Design the track that takes 15 mm balls from the top of a ball stair to a throwing cup. Datum: the centre of a ball seated in the cup; x right, y rear, z up.

Balls tip off a rising step to the left, anywhere between y +50.1 and +66.2. The step's edge is at x −0.7 and tops out at z +4.4. They must not roll back. The fixed stair plate, y +47.1 to +50.1, has a notch for you from x −11.0 to +10.6, its floor at z −1.2 in front and rising 6° rearward. Behind the plate that floor runs on as the top of a fixed step, from x −11.0 to −1.1 and back to y +65.8; you are glued down on it.

Behind y +66.2 a plate slides up and down. It carries a dovetail rail at x −6.0, 5 mm wide and 2.5 mm deep toward you, and a side flange whose near face is at x −11.6. The cup ends at y +8.1; a shutter swings between y +8.3 and +11.3. One ball weighs 2.2 g. We need 100 a year.

Gravity does the work: the floor falls 6° to the front. It also leans 5° to the left, away from the stair, so that a ball can't roll back. PLA printed floor down in 0.12 mm layers gives a fine running face.

The channel is 17.5 mm wide at the stair. Toward the mouth its left wall bends in by 2.2 mm, which brings a ball that hugs it to within 1 mm of the cup's centre line. Most of the wall is low, but the left wall rises into an 18 mm fin beside the landing, where balls arrive sideways.

The mouth stops 0.8 mm behind the shutter. The floor ends another 3.5 mm back, so the ball drops into the cup from there. The 2 mm side walls fit the stair plate's notch, and a groove with 0.3 mm of play lets the dovetail rail slide past the rear end.

The part in build123d (millimetres):

```python
"""Chute. Origin under the left corner of its mouth."""

from math import radians, tan
from build123d import *

play = 0.3  # each side of what slides
base_w = 97
wall = 2
fall = 6  # degrees, toward the mouth
steps = 6
step_w = 8.4
step_gap = 0.4
stair_x = 32.2
stair_front, fixed_plate_t, moving_plate_t = 25.6, 3, 1.5
rail_x = -65.5
rail_root = 2.4
rail_tip = 5
rail_neck = 0.7
rail_h = 2.5
chute_left, chute_right, chute_bend, chute_flare, chute_mouth = -68.5, -51, 2.2, 4, -9.4
chute_wall, chute_h, chute_floor, chute_lean, fin_h = 2, 7.5, 1.3, 5, 18
chute_notch = 3.5
grade = tan(radians(fall))
inner_y = base_w / 2 - wall
stair_rear = inner_y - play
stair_left = stair_x - (2 * steps - 1) * step_w - step_gap


def front(y):
    """A sketch plane seen from the front: x across, z up, extruding forward."""
    return Plane.XZ.offset(-y)


def side(x):
    """A sketch plane seen from the right: y across, z up, extruding to the right."""
    return Plane.YZ.offset(x)


def rail_section(gap=0):
    """In plan, the dovetail that guides the top of the moving stair."""
    face = stair_rear - moving_plate_t
    with BuildSketch() as section:
        flank = [(rail_root / 2, face), (rail_root / 2, face - rail_neck), (rail_tip / 2, face - rail_h)]
        Polygon(*[(rail_x - a, y) for a, y in flank], *[(rail_x + a, y) for a, y in reversed(flank)], align=None)
        if gap:
            offset(amount=gap)
    return section.sketch


def laid_flat(part, lean):
    """A piece that leans in the product, in its own frame, where its underside is level."""
    with BuildPart() as laid:
        add(part, rotation=tuple(-angle for angle in lean))
    return laid.part


to_front = (fall, 0, 0)

head, rear = stair_front + fixed_plate_t - chute_mouth, stair_rear - moving_plate_t - step_gap - chute_mouth
width, landing = chute_right - chute_left, stair_left - chute_left
with BuildPart() as chute:
    with BuildSketch(side(-chute_wall)):
        Polygon((0, 0), (rear, rear * grade), (rear, rear * grade + fin_h), (rear - 2, rear * grade + fin_h), (head - 1, (head - 1) * grade + chute_h), (0, chute_h), align=None)
    extrude(amount=width + chute_flare + 2 * chute_wall)
    with BuildSketch():
        Polygon((chute_bend - chute_wall, 0), (width + chute_flare + chute_wall, 0), (width + chute_wall, head - 3), (width + chute_wall, head), (landing, head), (landing, rear), (-chute_wall, rear), (-chute_wall, head - 3), align=None)
    extrude(amount=2 * fin_h, mode=Mode.INTERSECT)
    # The floor leans to the left, so that a ball can't roll back onto the stair
    floor = Plane((0, 0, chute_floor), x_dir=(1, 0, tan(radians(chute_lean))), z_dir=(-tan(radians(chute_lean)), -grade, 1))
    with BuildSketch():
        Polygon((chute_bend, 0), (width + chute_flare, 0), (width, head - 3), (width, rear), (0, rear), (0, head - 3), align=None)
    way = extrude(amount=2 * fin_h, mode=Mode.PRIVATE)
    add(split(way, floor, Keep.TOP, mode=Mode.PRIVATE), mode=Mode.SUBTRACT)
    # It ends short of the mouth, so that a ball drops into the cup clear of the shutter's stem
    add(split(way, front(chute_notch), Keep.TOP, mode=Mode.PRIVATE), mode=Mode.SUBTRACT)
    with BuildSketch(Plane((-chute_left, -chute_mouth, 0))):
        add(rail_section(play))
    extrude(amount=2 * fin_h, mode=Mode.SUBTRACT)

result = laid_flat(chute.part, to_front)
```
